- Fills the height between a rover's chassis plate and its front caster, and ties the two bumper arms together.
- Datum: the caster's swivel axis at the plate's underside; x sideways, y aft, z up.
- Plate above: two 3.4 mm holes at x ±28, y 0 for locating.
- Caster below: top plate 38 x 30 at z −4, M3 screws on 30 x 22 that run on into the chassis plate; king pin head 8 across, standing 1 above the top plate.
- Bumper arms, each with a switch plate on its inner side: the plates' upright faces at x ±47.8; one M2 bolt each at y −2.8, z −2.7, pointing outward, its nut on the arm's far side. No tool can hold the bolt's head.
- Load: 54 N up through the caster, with a dog's paw right above it.
- 10 a year.

The 54 N only presses the beam between two metal plates, so PA12 is ample, and powder printing makes pegs and bolt seats in one piece. It is printed lying flat with the pegs up, and dyed black.

The middle copies the caster's top plate, 38 x 30 and 4 mm thick, to give the height asked for. A 12 mm hole clears the king pin's head. The arms reach out 12 mm wide and end at x ±47.8. From x 19.5 outward they are 6 mm deep, because the M2 bolts lie 2.7 below the top and need material under their heads.

Each bolt drops into a channel from above. The channel's flats stop the hexagon head from turning, so the nut can be tightened from outside alone, and 2 mm of wall takes the pull. Two 2.8 mm pegs place the beam before any screw is in.

CAD program (CadQuery, mm):

```python
"""Caster beam. Levels the chassis over the caster and ties the two bumper arms together; its top lies at z = 0."""

import math

import cadquery as cq

M3_CLEAR = 3.4
M2_CLEAR = 2.4
PLAY, LEAD_IN = 0.25, 0.3  # half the gap beside the caster's top plate; taper of the pegs' tips, on the radius
PEG_D, PEG_L = 2.8, 2.5  # printed pegs, in clearance holes of the chassis plate
HEX_PLAY = 0.3
DECK, DECK_T = 50, 3
UNDER = DECK - DECK_T
WALL = 2
BAR_Z = 35.5
FLANGE_X = 51
PLATE_T = 3.2
PLATE_BOLT_Y = -15.8
PLATE_BOLT_Z = 8.8
M2_HEAD = (4, 1.4)
CASTER_Y = -13
CASTER_TOP = 43
CASTER_PLATE = (38, 30)
CASTER_HOLES = (30, 22)
BEAM_W, BEAM_END_H, BEAM_PEGS = 12, 6, 28
SIDES = (1, -1)


def slab(x, y, z):
    """A box between two values on each axis."""
    return (
        cq.Workplane("XY")
        .box(abs(x[1] - x[0]), abs(y[1] - y[0]), abs(z[1] - z[0]), centered=False)
        .translate((min(x), min(y), min(z)))
    )


def peg(d=PEG_D, length=PEG_L):
    """A locating peg with a tapered tip, which stands on z = 0."""
    return (
        cq.Workplane("XZ")
        .polyline([(0, 0), (d / 2, 0), (d / 2, length - 1), (d / 2 - LEAD_IN, length), (0, length)])
        .close()
        .revolve(360, (0, 0, 0), (0, 1, 0))
    )


BEAM_END = (FLANGE_X - PLATE_T, PLATE_BOLT_Y - CASTER_Y, BAR_Z + PLATE_BOLT_Z - UNDER)

(reach, y, z), (flats, head) = BEAM_END, M2_HEAD
beam = (
    cq.Workplane("XY")
    .rect(*CASTER_PLATE)
    .extrude(CASTER_TOP - UNDER)
    .edges("|Z")
    .fillet(4)
    .union(cq.Workplane("XY").rect(2 * reach, BEAM_W).extrude(CASTER_TOP - UNDER))
)
beam = beam.cut(cq.Workplane("XY").rarray(*CASTER_HOLES, 2, 2).circle(M3_CLEAR / 2).extrude(CASTER_TOP - UNDER))
beam = beam.cut(cq.Workplane("XY").circle(6).extrude(CASTER_TOP - UNDER))  # over the king pin's head

for s in SIDES:
    beam = beam.union(
        slab((s * (CASTER_PLATE[0] / 2 + 2 * PLAY), s * reach), (-BEAM_W / 2, BEAM_W / 2), (-BEAM_END_H, 0))
    )

for s in SIDES:  # the bolts drop in from above, and their heads can't turn
    seat = cq.Plane(origin=(s * (reach - WALL), y, z), xDir=(0, 0, 1), normal=(s, 0, 0))
    shank = cq.Workplane(seat).center(-z / 2, 0).slot2D(-z + M2_CLEAR, M2_CLEAR).extrude(WALL)
    pocket = (
        cq.Workplane(seat)
        .polygon(6, (flats + HEX_PLAY) / math.cos(math.radians(30)))
        .extrude(-head - HEX_PLAY)
    )
    entry = cq.Workplane(seat).center(-z / 2, 0).rect(-z, flats + HEX_PLAY).extrude(-head - HEX_PLAY)
    beam = beam.cut(shank).cut(pocket.union(entry))

for s in SIDES:
    beam = beam.union(peg().translate((s * BEAM_PEGS, 0, 0)))

result = beam
```
